A sliding crosshead in a moulding machine needs a renewable lining where it runs on each guide rod.

- Yearly need: 300.
- Rod: 50 mm e7, hardened and chromed; it must outlast the lining.
- Housing: ductile iron, 63 H7 bore right through, 78 mm long, with at least 12 mm of wall around it. The lining must stay put without other fasteners.
- Datum: the housing face where the lining ends flush. At the other end it may stand up to 2 mm proud.
- Grease: enters weekly from a hand gun through an 8.6 mm radial hole centred 39 mm from the datum, and must reach the rod.
- Motion: 300 mm strokes at up to 0.5 m/s, ten cycles a minute, with 2 kN of side load.
- Play on the rod once fitted: 0.05 to 0.20 mm, without finishing the bore afterwards.
- Surroundings: oil mist and dust.

Grey iron GJL-300 is softer than the hardened rod, so it wears first, and it expands almost as its housing does, so the press fit holds its grip. Continuous-cast tube is already close to the shape. Outside, bore and grooves are turned in one chucking, which keeps the wall even.

The outside is 63.066 to 63.096 mm, 0.036 to 0.096 mm tight in its seat. I estimate that this closes the bore by 0.025 to 0.067 mm, so the bore is turned to 50.080 to 50.105 mm and ends with 0.063 to 0.155 mm of play. A 2 mm lead-in at 15° on each end starts the press.

A channel 1.5 mm deep along the outside meets the grease hole and stops well short of both ends. Two 4 mm holes take the grease on to two ring grooves, 1 mm deep with 20° flanks that wedge it under the lands. The remaining 59 mm of land carries 2,000 / (50 × 59) = 0.7 MPa.

The model, in FreeCAD:

```python
"""Guide bush."""

import math

import FreeCAD as App
import Part
from FreeCAD import Vector

DEPTH = 78  # length of the housing's bore
SEAT_D = 63  # H7, takes a guide bush
GUIDE_ROD_D = 50  # the machine's rods, e7, hardened and chromed
BORE_D = GUIDE_ROD_D + 0.09  # D7; pressed in, it closes evenly by about 0.05 and leaves about 0.1 of play on the rod
BUSH_D = SEAT_D + 0.08  # t7, a press fit in its H7 seat (ISO 286), gripped over its whole length
BUSH_L = DEPTH + 1
BUSH_CHAMFER = 1.5
LEAD_IN, LEAD_ANGLE = 2, 15
GROOVE_FLOOR, GROOVE_DEEP, GROOVE_ANGLE = 3, 1, 20  # the sloping flanks wedge the grease under the lands
GROOVE_PITCH = 22
CHANNEL_R, CHANNEL_DEEP = 5, 1.5  # runs along the outside from the port to both feed holes
FEED_D = 4
GROOVES = [(BUSH_L + side * GROOVE_PITCH) / 2 for side in (-1, 1)]


def tan(degrees):
    return math.tan(math.radians(degrees))


# Wall, with the bore's chamfers and grease grooves in its profile
r, lead = BUSH_D / 2, LEAD_IN * tan(LEAD_ANGLE)
bore_r = BORE_D / 2
wall = [
    (bore_r + BUSH_CHAMFER, 0),
    (r - lead, 0),
    (r, LEAD_IN),
    (r, BUSH_L - LEAD_IN),
    (r - lead, BUSH_L),
    (bore_r + BUSH_CHAMFER, BUSH_L),
    (bore_r, BUSH_L - BUSH_CHAMFER),
]
floor = GROOVE_FLOOR / 2
mouth = floor + GROOVE_DEEP / tan(GROOVE_ANGLE)
for z in reversed(GROOVES):
    wall += [
        (bore_r, z + mouth),
        (bore_r + GROOVE_DEEP, z + floor),
        (bore_r + GROOVE_DEEP, z - floor),
        (bore_r, z - mouth),
    ]
wall += [(bore_r, BUSH_CHAMFER), wall[0]]
profile = Part.Face(Part.makePolygon([Vector(x, 0, z) for x, z in wall]))
bush = profile.revolve(Vector(0, 0, 0), Vector(0, 0, 1), 360)

# Grease channel, a round-ended bar sunk into the outside
channel_y = r - CHANNEL_DEEP + CHANNEL_R
low, high = GROOVES
k = CHANNEL_R * math.sqrt(0.5)
p1 = Vector(0, channel_y, low - CHANNEL_R)
p2 = Vector(0, channel_y + CHANNEL_R, low)
p3 = Vector(0, channel_y + CHANNEL_R, high)
p4 = Vector(0, channel_y, high + CHANNEL_R)
outline = Part.Wire([
    Part.Arc(p1, Vector(0, channel_y + k, low - k), p2).toShape(),
    Part.LineSegment(p2, p3).toShape(),
    Part.Arc(p3, Vector(0, channel_y + k, high + k), p4).toShape(),
    Part.LineSegment(p4, p1).toShape(),
])
channel = Part.Face(outline).revolve(Vector(0, channel_y, 0), Vector(0, 0, 1), 360)
bush = bush.cut(channel)

# Feed holes from the channel to the grooves
for z in GROOVES:
    bush = bush.cut(Part.makeCylinder(FEED_D / 2, BUSH_D, Vector(0, 0, z), Vector(0, 1, 0)))

result = bush
Part.show(result)
```
